Task: the corner piece of a welded wire shelf, which drops over a tapered plastic sleeve on the post and wedges there. Measure heights down from the sleeve's top. The sleeve is 29.0 mm across at 0 and 31.2 mm at 42 mm, 1.5 degrees a side.

Four 5 mm steel rods are welded to the outside, two for each of the shelf's edges that meet here. Their axes pass 12.5 mm outside the post's axis, at depths of 12 and 36 mm on the long edge and 12 and 28.4 mm on the short edge. Their ends will be cut to suit you. A tray beside the post leaves a radius of 20 mm free round its axis. The corner carries up to 160 N down, and the shelf is plated after welding. 8,000 a year.

Welding and plating call for plain mild steel, and a ring this size can be turned from stock 33.7 mm pipe with little waste. Its 16.85 mm radius stays inside the 20 mm allowed by the tray.

The bore repeats the sleeve's 1.5 degree taper, wide end down, and is 0.04 mm smaller than the sleeve at the seated position. That small interference is what squeezes the sleeve on the post.

The collar is 40 mm high and sits from 2 to 42 mm below the sleeve's top. The lowest rod's underside is at 38.5 mm, so every rod end lands fully on it. The wall runs from 1.3 mm at the wide end to 2.3 mm at the narrow one; at the lower long rod it is 1.4 mm, the thinnest place that is welded. The outer edges are broken by 0.3 mm, for hands and for the plating.

The part in FreeCAD (millimetres):

```python
"""Collar. z runs up from its lower, wide end, which sits 42 mm below the sleeve's top."""

import FreeCAD as App
import Part
from FreeCAD import Vector
from math import radians, tan

SLEEVE_D = 29
SLEEVE_H = 42
TAPER = 1.5
COLLAR_D, COLLAR_H, COLLAR_EDGE = 33.7, 40, 0.3
WEDGE = 0.04  # the collar's bore is so much under the sleeve when it is tapped home


def cone_r(depth):
    """Radius of the locking cone so far under the sleeve's top."""
    return SLEEVE_D / 2 + depth * tan(radians(TAPER))


bore = Part.makeCone(
    cone_r(SLEEVE_H) - WEDGE / 2,
    cone_r(SLEEVE_H - COLLAR_H) - WEDGE / 2,
    COLLAR_H,
)

collar = Part.makeCylinder(COLLAR_D / 2, COLLAR_H)
rims = [e for e in collar.Edges if isinstance(e.Curve, Part.Circle)]
collar = collar.makeChamfer(COLLAR_EDGE, rims).cut(bore)

result = collar
Part.show(result)
```
